- Job: one of two feet that carry a robot's welded pedestal and hold it to a concrete floor.
- Above it stand two box legs, welded on. Each is 200 mm long and 110 mm wide, with 6 mm walls. Their centres lie 195 mm either side of the foot's middle, on its centre line.
- The two feet lie parallel, 470 mm apart between centre lines.
- The customer's floor takes M16 anchors, set from above with the pedestal in place.
- Load: the machine weighs 400 kg. In an emergency stop it tips with up to 4,900 N m, in any direction.
- The foot may be at most 800 mm long.
- The floor is hosed down daily.
- 600 a year.

The foot must spread two legs and resist tipping, so its anchors belong far out. I put four 18 mm holes beyond the legs' ends, where a spanner reaches them. They are 654 mm apart along the foot and 76 mm across it.

Tipping toward a corner is worst: 4,900 × 0.707 × (1/0.47 + 1/0.654) / 4, less 490 N of weight, gives 2.7 kN per anchor. Two anchors pull 32 mm from the leg's face. On a plate 136 mm wide and 15 mm thick that makes 2 × 2,700 × 32 / 5,100 = 34 MPa, which is low for S235.

The width leaves 13 mm beside each leg for the weld. The length is 710 mm. A flat laser-cut plate with 10 mm corners needs no machining. It is painted with the finished weldment.

The model, in FreeCAD:

```python
"""Pedestal foot. Its underside is Z = 0, and its middle lies at X = -10, Y = 0."""

import FreeCAD as App
import Part
from FreeCAD import Vector

PEDESTAL_X = (-305, 285)
FOOT_T = 15

x0, x1 = PEDESTAL_X[0] - 60, PEDESTAL_X[1] + 60
foot = Part.makeBox(x1 - x0, 2 * 68, FOOT_T, Vector(x0, -68, 0))
upright = [e for e in foot.Edges if e.BoundBox.ZLength > FOOT_T / 2]
foot = foot.makeFillet(10, upright)

holes = [Part.makeCylinder(18 / 2, FOOT_T + 2, Vector(x, y, -1))
         for x in (PEDESTAL_X[0] - 32, PEDESTAL_X[1] + 32)
         for y in (-38, 38)]

result = foot.cut(holes)
Part.show(result)
```
